Holds a 31 g indoor drone's camera, with a tilt that the pilot sets by screwdriver. Datum: the centre of four posts, at their tops. Left and right are as seen from the front.

- Posts: 18.0 mm from the centre, front, rear, left and right, for 1.4 mm screws. A 4.6 mm rubber bush round each must be held down.
- Camera: at full tilt, 35 degrees up, its axis passes 5.6 mm ahead of the centre and 11.3 up. From that point the 10 mm lens reaches 4.4 forward; the 14 mm square board starts 6.2 behind, screwed at (-5.4, 4.8) and (5.4, -4.8).
- Tilt must drop to 15 degrees, in steps.
- An upright antenna, 1.8 mm thick, starts 7 mm up, 1.0 right of centre and 5.4 behind.
- A circuit board lies 0.7 mm below, with a free lane 5 wide from the rear post to 5 behind the centre. A socket on it stands up to 1.7 above the datum, centred 5.6 right and 11.2 ahead; it is 7.5 long, parallel to a line from the front post to the right one, and 3.6 wide.
- Knock: 8 N, front or side.
- 20,000 a year.

I let the mount bend instead of giving it a hinge, so it is one PP moulding. The face is 0.9 mm thick, and legs of 0.75 mm run to the front and side posts.

Two rails, 1.3 mm wide, run from the top of the face to a tongue over the rear post. The tongue has four holes, 3.6 mm apart. Screwing down a farther hole pushes the face forward: 35, 26, 18 or 10 degrees. The rails stand 4.6 mm apart, and the antenna passes between them with about 0.35 mm to spare.

A collar of 10.15 mm bore guides the lens. Two bosses take the camera's screws and set its depth and horizon.

The mould opens along the lens axis, and two slides form the rails. The feet's holes have square sides so that the steel can meet on a slope.

I estimate 2.6% strain for the side knock and 6.1% at the side legs' roots at 10 degrees. Left there, the mount will take some set. Both need a test.

The part in build123d (millimetres):

```python
"""Camera mount, drawn about the camera and not about the posts.

The origin is on the lens axis, at the back of the face: x runs right as seen from the front, y up the face, z forward along the lens.
CAMERA_AT places it on the aircraft, where the post tops are at z = 18.4.
"""

from functools import cache
from math import radians, sqrt, tan
from build123d import *

DRAFT, LEAD_IN = 0.7, 0.3
FOOT_SCREW = 1.4
SCREW_HOLE = 1.6
BOARD_HOLES = 25.5  # whoop board pattern
POST_AT = BOARD_HOLES / sqrt(2)
POST_TOP = 18.4
PILOT_D = 1.1
TILT = 35
CAMERA_AT = Location((0, -5.6, 29.7), (90 - TILT, 0, 0))
MOUNT_T, FACE_W, FACE_FOOT, FLANK_DRAFT, FLARE_FROM, FLARE_R = 0.9, 13.8, -10.6, 6, -4.6, 8.5
LENS_D, COLLAR_D, COLLAR_LIP_D, COLLAR_H = 10, 12.4, 11.4, 3.6
LENS_PLAY = 0.15
BOSSES, BOSS_D, BOSS_PILOT = ((-5.4, 4.8), (5.4, -4.8)), 2.8, 5.8  # two corners of the camera's board are screwed to them
SHOULDER, HORN_IN, HORN_OUT, HORN_TOP = 5.4, 2.3, 4.2, 8.6
BAR_LOW, BAR_TOP, NOTCH_X, NOTCH_TOP, NOTCH_W = 7, 8.3, 3.65, -7.5, 1.1
LEG_T, LEG_ROOT, LEG_KNEE, LEG_TIP = 0.75, -7, -16.5, -21.7
FOOT_TOP = POST_TOP + LEG_T
LEG_WIDTHS = ((3.05, -8), (2.9, -13.6), (2.2, -18), (1.7, LEG_TIP))  # half width at each y
LEG_SLOT_W, LEG_SLOT_END = 1.9, -12.7
SIDE_LEG_TOP, SIDE_KNEES, SIDE_FOOT_R, LEG_BEND_R = 21.5, (9.8, 15.4), 2, 3
SIDE_LEG_OUTER = ((7, -12.2), (9.7, -11.9), (12.3, -8.5), (14.9, -4.4), (POST_AT + 0.7, -1.9))
SIDE_LEG_INNER = ((POST_AT - 0.7, 1.9), (13.4, -0.9), (10.6, -4.5), (8.5, -7.3), (5.5, -9.4))
SIDE_SLOTS, SIDE_SLOT_L, SIDE_SLOT_W = ((10.4, -8.7, 20), (13.5, -7.3, 19)), 2, 0.55
FLANK_EDGE = ((SHOULDER + 1, -0.7), (0, -0.6), (-4, -0.3), (-6.6, -0.25), (-7.9, -1), (-8.4, -2.7))  # height, depth
STAY_W, STAY_T, STAY_TOE, STAY_HEEL = 1.3, 1.2, 1.8, 1.6
STAY_TOP, TILT_HOLES, TILT_PITCH = POST_TOP + STAY_T, 4, 3.6
STAY_BACK = ((9.85, -7), (9.35, -15), (9.5, -24))  # height and depth of the rails' upper edge
STAY_BELLY = ((6.2, -0.3), (7.4, -1.3), (8.1, -3.6), (8.6, -7), (8.2, -15), (8.45, -24))  # lower edge: it clears the camera's board, and spreads the bending
SENSOR_Z = -6.2
MIN_Z = (Align.CENTER, Align.CENTER, Align.MIN)
MAX_Z = (Align.CENTER, Align.CENTER, Align.MAX)
DECK, SIDE, FRONT = (Plane(CAMERA_AT.inverse() * plane.location) for plane in (Plane.XY, Plane.YZ, Plane.XZ))


def on_face(height, depth=MOUNT_T):
    """Side view of a point on the front of the mount's face, or behind it."""
    point = (CAMERA_AT * Pos(0, height, depth)).position
    return Vector(point.Y, point.Z)


def tilt_holes():
    return [(0, POST_AT + k * TILT_PITCH) for k in range(TILT_HOLES)]


def screw_eye():
    """A foot's hole; its square sides let the mould's steel meet on a slope."""
    with BuildSketch(mode=Mode.PRIVATE) as eye:
        RectangleRounded(SCREW_HOLE, SCREW_HOLE + 0.1, 0.45)
    return eye.sketch


@cache
def under_front_leg(drop):
    """All that lies under the front leg's upper face, lowered by drop."""
    knee, root = Vector(LEG_KNEE, FOOT_TOP), on_face(LEG_ROOT)
    way = (root - knee).normalized()
    lean = drop * (1 - way.X) / way.Y
    knee, root = knee + Vector(lean, -drop), root + Vector(way.Y, -way.X) * drop
    with BuildPart() as part:
        with BuildSketch(SIDE):
            with BuildLine():
                FilletPolyline((LEG_TIP - 2, knee.Y), knee, root, radius=LEG_BEND_R + drop)
                Polyline(root, (root.X + 20, root.Y - 20 * tan(radians(TILT))), (root.X + 20, -30), (LEG_TIP - 2, -30), (LEG_TIP - 2, knee.Y))
            make_face()
        extrude(amount=FACE_W / 2, both=True)
    return part.part


@cache
def under_side_legs(drop):
    """All that lies under the side legs' upper faces, lowered by drop."""
    half = [(SIDE_KNEES[0], SIDE_LEG_TOP - drop), (SIDE_KNEES[1], FOOT_TOP - drop), (30, FOOT_TOP - drop)]
    with BuildPart() as part:
        with BuildSketch(FRONT.offset(13)):
            with BuildLine():
                FilletPolyline(*[(-x, z) for x, z in half[::-1]], *half, radius=LEG_BEND_R)
                Polyline(half[-1], (30, -30), (-30, -30), (-30, FOOT_TOP - drop))
            make_face()
        extrude(amount=-25)
    return part.part


@cache
def under_face(inset, front):
    """The wedge between the mount's flanks, up to front along the lens axis."""
    lean = tan(radians(FLANK_DRAFT))
    side = FACE_W / 2 - inset + (MOUNT_T - front) * lean
    radius, foot = FLARE_R + inset, FACE_FOOT - 0.6
    flare = Vector(side + radius - sqrt(radius ** 2 - (FLARE_FROM - foot) ** 2), foot)
    with BuildPart() as part:
        with BuildSketch(Plane.XY.offset(front)):
            with BuildLine():
                TangentArc((side, FLARE_FROM), flare, tangent=(0, -1))
                Polyline(flare, (-4, foot), (-4, 20), (side, 20), (side, FLARE_FROM))
            make_face()
        extrude(amount=20, dir=(lean, 0, -1))
        mirror(about=Plane.YZ)
    return part.part


@cache
def face_draft():
    """The face thickens toward its top, to free the slide that forms its back."""
    rise = HORN_TOP + 1 - NOTCH_TOP
    with BuildPart() as part:
        with BuildSketch(Plane.YZ):
            Polygon((NOTCH_TOP, 0), (NOTCH_TOP + rise, -rise * tan(radians(DRAFT))), (NOTCH_TOP + rise, 0), align=None)
        extrude(amount=FACE_W / 2 - 0.4, both=True)
    return part.part


@cache
def legs():
    """Front leg and both side legs; they bend as the camera is tilted."""
    with BuildPart() as side:
        with BuildSketch(DECK):
            with BuildLine():
                Spline(*SIDE_LEG_OUTER)
                ThreePointArc(SIDE_LEG_OUTER[-1], (POST_AT + SIDE_FOOT_R, 0.4), SIDE_LEG_INNER[0])
                Spline(*SIDE_LEG_INNER)
                Line(SIDE_LEG_INNER[-1], SIDE_LEG_OUTER[0])
            make_face()
            with Locations((POST_AT, 0)):
                add(screw_eye(), mode=Mode.SUBTRACT)
        extrude(amount=30, dir=DECK.z_dir)
        add(under_side_legs(0), mode=Mode.INTERSECT)
        add(under_side_legs(LEG_T), mode=Mode.SUBTRACT)
        with BuildSketch():
            for x, y, angle in SIDE_SLOTS:
                with Locations((x, y)):
                    SlotOverall(SIDE_SLOT_L, SIDE_SLOT_W, rotation=angle)
        extrude(amount=-15, mode=Mode.SUBTRACT)
    with BuildPart() as part:
        with BuildSketch(DECK) as plan:
            Polygon(*[(-x, y) for x, y in LEG_WIDTHS], *LEG_WIDTHS[::-1], align=None)
            fillet([v for v in plan.vertices() if v.Y < LEG_TIP + 0.1], 1.2)
            fillet([v for v in plan.vertices() if -POST_AT < v.Y < LEG_WIDTHS[0][1] - 1], 12)
            with Locations((0, -POST_AT)):
                add(screw_eye(), mode=Mode.SUBTRACT)
        extrude(amount=30, dir=DECK.z_dir)
        add(under_front_leg(0), mode=Mode.INTERSECT)
        add(under_front_leg(LEG_T), mode=Mode.SUBTRACT)
        add([side.part, mirror(side.part, Plane.YZ, mode=Mode.PRIVATE)])
        add(under_face(MOUNT_T, 0), mode=Mode.SUBTRACT)
    return part.part


@cache
def channel(half):
    """A slab along the lens axis, 2 * half wide at the top of the horns and drafted toward their foot."""
    with BuildPart() as part:
        with BuildSketch(Plane.XY.offset(MOUNT_T)), Locations((0, HORN_TOP)):
            Trapezoid(2 * half + 20 * tan(radians(DRAFT)), 20, 90 - DRAFT, rotation=180)
        extrude(amount=-45)
    return part.part


def stay_back():
    """Side view of the rails' upper edge, from the horns to the end of the foot."""
    return [on_face(HORN_TOP, 0.3), *[on_face(*point) for point in STAY_BACK], Vector(tilt_holes()[-1][1] + STAY_TOE, STAY_TOP)]


@cache
def stay():
    """Two rails run from the horns over the camera, either side of the antenna, to the far end of a tongue with a row of holes."""
    back = stay_back()
    toe, tail = POST_AT - STAY_TOE, back[-1].X
    belly = [*[on_face(*point) for point in STAY_BELLY], Vector(tail - STAY_HEEL, POST_TOP)]
    with BuildPart() as tongue:
        with BuildSketch(DECK.offset(POST_TOP)) as plan:
            with Locations((0, toe)):
                Rectangle(2 * HORN_IN + 0.2, tail - toe, align=(Align.CENTER, Align.MIN))
            fillet(plan.vertices().group_by(Axis.Y)[0], HORN_IN - 0.1)
            with Locations(*tilt_holes()):
                add(screw_eye(), mode=Mode.SUBTRACT)
        extrude(amount=STAY_T)
        add(channel(HORN_IN), mode=Mode.INTERSECT)
    with BuildPart() as part:
        with BuildSketch(SIDE):
            with BuildLine():
                Spline(*back)
                Polyline(back[-1], (tail, POST_TOP), belly[-1])
                Spline(*belly[::-1])
                Polyline(belly[0], on_face(STAY_BELLY[0][0], 0.3), back[0])
            make_face()
        extrude(amount=FACE_W, both=True)
        add(channel(HORN_IN + STAY_W), mode=Mode.INTERSECT)
        add(channel(HORN_IN), mode=Mode.SUBTRACT)
        add(tongue.part)
    return part.part


@cache
def make_camera_mount():
    wide, notch_in, notch_out = FACE_W, NOTCH_X - NOTCH_W / 2, NOTCH_X + NOTCH_W / 2
    with BuildPart() as part:
        add(under_face(0, MOUNT_T))
        fillet([e for e in part.edges().group_by(Axis.Z)[-1] if abs(e.center().X) > FACE_W / 2 - 0.1], 0.7)
        add([under_face(MOUNT_T, 0), under_side_legs(LEG_T)], mode=Mode.SUBTRACT)
        add(face_draft())
        # the flanks are shallow, so that the face bends with the legs, and sweep round into the side legs
        with BuildSketch(Plane.YZ):
            with BuildLine():
                Spline(*FLANK_EDGE)
                Polyline(FLANK_EDGE[-1], (FACE_FOOT, FLANK_EDGE[-1][1]), (FACE_FOOT, 2), (HORN_TOP + 1, 2), (HORN_TOP + 1, FLANK_EDGE[0][1]), FLANK_EDGE[0])
            make_face()
        extrude(amount=wide, both=True, mode=Mode.INTERSECT)
        with BuildSketch(Plane.XY.offset(2)) as face:
            with BuildLine():
                RadiusArc((0, BAR_TOP), (HORN_IN, BAR_TOP - 0.25), 10)
                Polyline((HORN_IN, BAR_TOP - 0.25), (HORN_IN, HORN_TOP), (HORN_OUT - 0.4, HORN_TOP), (HORN_OUT + 0.3, BAR_LOW + 0.2),
                         (FACE_W / 2 + 0.6, SHOULDER - 0.4), (wide, SHOULDER - 0.4), (wide, FACE_FOOT), (notch_out + 2.6, FACE_FOOT))
                TangentArc((notch_out + 2.6, FACE_FOOT), (notch_out, NOTCH_TOP - NOTCH_W / 2), tangent=(-1, 0))
                ThreePointArc((notch_out, NOTCH_TOP - NOTCH_W / 2), (NOTCH_X, NOTCH_TOP), (notch_in, NOTCH_TOP - NOTCH_W / 2))
                Polyline((notch_in, NOTCH_TOP - NOTCH_W / 2), (0, NOTCH_TOP - NOTCH_W / 2), (0, BAR_TOP))
            make_face()
            mirror(about=Plane.YZ)
            with Locations((0, BAR_LOW - 1)):
                RectangleRounded(2 * HORN_IN - 0.2, 2, 0.3, mode=Mode.SUBTRACT)
            Circle(COLLAR_D / 2)
        extrude(amount=-12, mode=Mode.INTERSECT)
        add(stay())
        add(legs())
        with BuildSketch(Plane.XY.offset(-2)):
            with BuildLine():
                top, end = NOTCH_TOP - LEG_SLOT_W / 2, LEG_SLOT_END + 0.7
                Line((LEG_SLOT_W / 2, top), (0.7, end))
                ThreePointArc((0.7, end), (0, LEG_SLOT_END), (-0.7, end))
                Line((-0.7, end), (-LEG_SLOT_W / 2, top))
                ThreePointArc((-LEG_SLOT_W / 2, top), (0, NOTCH_TOP), (LEG_SLOT_W / 2, top))
            make_face()
        extrude(amount=8, mode=Mode.SUBTRACT)
        with BuildSketch(Plane.XZ) as collar:
            Polygon((0, 0), (COLLAR_D / 2, 0), (COLLAR_D / 2, MOUNT_T), (COLLAR_LIP_D / 2, COLLAR_H), (0, COLLAR_H), align=None)
            fillet(collar.vertices().group_by(Axis.Y)[-1].sort_by(Axis.X)[-1], 0.3)
        revolve()
        # the collar's bore, with a lead-in for the lens
        with BuildSketch(Plane.XZ):
            r = (LENS_D + LENS_PLAY) / 2
            Polygon((0, -0.5), (r + LEAD_IN + 0.3, -0.5), (r, LEAD_IN - 0.2), (r + COLLAR_H * tan(radians(DRAFT)), COLLAR_H), (0, COLLAR_H), align=None)
        revolve(mode=Mode.SUBTRACT)
        # the bosses set the camera's depth and its horizon
        with Locations(*BOSSES):
            Cone(BOSS_D / 2 + SENSOR_Z * tan(radians(DRAFT)), BOSS_D / 2, -SENSOR_Z, align=MAX_Z)
            with Locations((0, 0, SENSOR_Z)):
                Cone(PILOT_D / 2 + 0.02, PILOT_D / 2 - 0.04, BOSS_PILOT, align=MIN_Z, mode=Mode.SUBTRACT)
                Cone(FOOT_SCREW / 2 + 0.05, FOOT_SCREW / 2 - 0.25, LEAD_IN, align=MIN_Z, mode=Mode.SUBTRACT)
    return part.part


result = make_camera_mount()
```
